- Balances a tilting camera ball, so that its small motor doesn't have to hold it up.
- Datum: the ball's centre. The lens looks along x, the tilt axis is y, z is up; in mm.
- Without this piece the ball is nose-heavy by about 3,200 g mm and low by about 400 g mm.
- Mounting face: a cradle wall at y = −16.5, with clear holes for M3 at x = −28, z = ±10.
- The camera's back is at x = −14. A circuit board behind it begins at y = −2.
- As the ball tilts through 140°, a fixed shaft's end passes 43.6 from the tilt axis.
- Vibration from rotors and engine.
- 60 a year.

There is little room behind the camera, so density decides. Brass C360 is about three times as heavy as aluminium and mills easily from flat bar.

The rear edge follows a 43 mm arc about the tilt axis, 0.6 mm inside the shaft's end, because mass is worth most far back. The front edge stops at x = −15, 1 mm from the camera. The piece is 12 mm thick, which leaves 2.5 mm to the circuit board.

Between these limits it is 44 mm high. The face is about 1,136 mm², so the mass is 1,136 × 12 mm³ × 8.5 g/cm³ = 116 g. Its centre lies 28 mm behind the axis, which gives about 3,200 g mm. The block is set 4 mm high to counter the ball's low centre.

Two blind M3 threads, 7.5 mm deep, take the screws through the cradle.

The model, in build123d:

```python
"""Counterweight. Inside the cradle's tail; it passes beside the pan shaft's end"""

from build123d import *

PITCH = {2: 0.4, 2.5: 0.45, 3: 0.5, 4: 0.7, 5: 0.8, 6: 1}
CRADLE_Y = 20.5
CRADLE_T = 4
WEIGHT_R = 43
WEIGHT_H = 44
WEIGHT_T = 12
WEIGHT_LIFT = 4
WEIGHT_SCREWS = [(-28, -10), (-28, 10)]
CAMERA_X = (-14, 44)


def along_y(y):
    """Sketches in X and Z; extrudes towards -Y."""
    return Plane.XZ.offset(-y)


def facing(point, normal):
    return Location(Plane(point, z_dir=normal))


DOWN = (Align.CENTER, Align.CENTER, Align.MAX)


def bore(d, depth):
    Cylinder(d / 2, depth, align=DOWN, mode=Mode.SUBTRACT)


def tapped(m, depth):
    """A blind thread, with the tap drill's hole below it."""
    bore(m, depth)
    bore(m - PITCH[m], depth + 2 * PITCH[m])


def on_y(points, y, way):
    return [facing((x, y, z), (0, way, 0)) for x, z in points]


face = CRADLE_T - CRADLE_Y
with BuildPart() as weight:
    with BuildSketch(along_y(face + WEIGHT_T)):
        Circle(WEIGHT_R)
        with Locations((CAMERA_X[0] - 1, WEIGHT_LIFT)):
            Rectangle(WEIGHT_R, WEIGHT_H, align=(Align.MAX, Align.CENTER), mode=Mode.INTERSECT)
    extrude(amount=WEIGHT_T)
    with Locations(*on_y(WEIGHT_SCREWS, face, -1)):
        tapped(3, 7.5)

result = weight.part
```
